This is a loose lid for the pouring gap beside a glass trap that hangs in a Dewar. Zero is the top of the Dewar's rim.

The mouth is Ø90. The rim rounds over at R6.25, with its crown on Ø102.5. A fixed segment, Ø120 and 5 high above the rim, leaves a 135° sector open. Its end faces stand 0.3 back from the sector's sides. The trap is Ø50, with a bead of 4.5 radius centred on its surface 9 above the rim.

The lid comes off by hand, sideways, while the trap stays put and its lines stay connected. It must not touch the bead or slide off by itself. Nitrogen gas, about 0.05 litre a second, has to escape with the lid on. It gets splashed at −196 °C. We need 300 a year.

The lid only covers, so it can be shallow: a 5 mm lip of Ø120, level with the fixed segment, and a spigot of Ø88 that drops 2 behind the rim. That stops it sliding off, yet it clears the rounded rim when drawn outwards at about 22°.

The bore is Ø64. Its top edge lies 7 out and 4 down from the centre of the bead's section, so 8.1 away, which leaves a 3.6 slit. Seen from above, the bore stands 2.5 outside the bead, and the lid draws out clear of it.

Its end faces also stand 0.3 back, so each seam is 0.6 wide. Slit and seams are the vents. If the lid is pushed inwards the seams close, but part of the slit stays open.

The bore is this wide because the lid can be pushed sideways, towards one end. A Ø56 bore then meets the bead after 1.0, while the seam there closes only after 1.6. Slid and twisted as far as rim and seams allow, the lid comes up to 4.3 nearer to the bead. That counts the 1 of play which the fixed segment, and the trap with it, has in the mouth. Level with the lid's top, Ø62 leaves only 3.9 for this. Ø64 leaves 4.9, and keeps the lid off the bead wherever it slides on the rim.

HDPE stands the cold splashes and won't scratch the glass. It is milled from plate, since a mould would not pay at this number, and the lower edges are chamfered by 0.5.

The part in CadQuery (millimetres):

```python
"""Filler segment. Lid of the filling gap. It comes off while the trap hangs in place with its lines clamped on.
Here z = 0 is the lid's top, 5 above the Dewar's rim."""

import math
import cadquery as cq

RING_R, RING_LIP, SEAM_GAP = 60, 5, 0.6
SPIGOT_R, RING_CHAMFER = 44, 0.5  # loose in the Dewar's mouth
FILLER_H, FILLER_BORE_R = 7, 32  # a shallow spigot keeps it on the rim, and its bore is free of the bead wherever the lid slides
FILLER_ARC = 135
arc = FILLER_ARC
height = FILLER_H
bore = FILLER_BORE_R

# sector with its sides set in by half the seam gap
half = math.radians(arc / 2)
apex = SEAM_GAP / 2 / math.sin(half)
reach = 2 * RING_R
side_x, side_y = apex + reach * math.cos(half), reach * math.sin(half)
sector = (
    cq.Workplane("XY")
    .polyline([(apex, 0), (side_x, -side_y), (reach, -side_y), (reach, side_y), (side_x, side_y)])
    .close()
    .extrude(2 * height, both=True)
)

segment = (
    cq.Workplane("XZ")
    .polyline([(bore, -height), (SPIGOT_R, -height), (SPIGOT_R, -RING_LIP), (RING_R, -RING_LIP),
               (RING_R, 0), (bore, 0)])
    .close()
    .revolve(arc, (0, 0, 0), (0, 1, 0))
    .rotate((0, 0, 0), (0, 0, 1), -arc / 2)
    .intersect(sector)
    .faces("<Z").edges().chamfer(RING_CHAMFER)  # lead-in round the spigot
)

result = segment
```
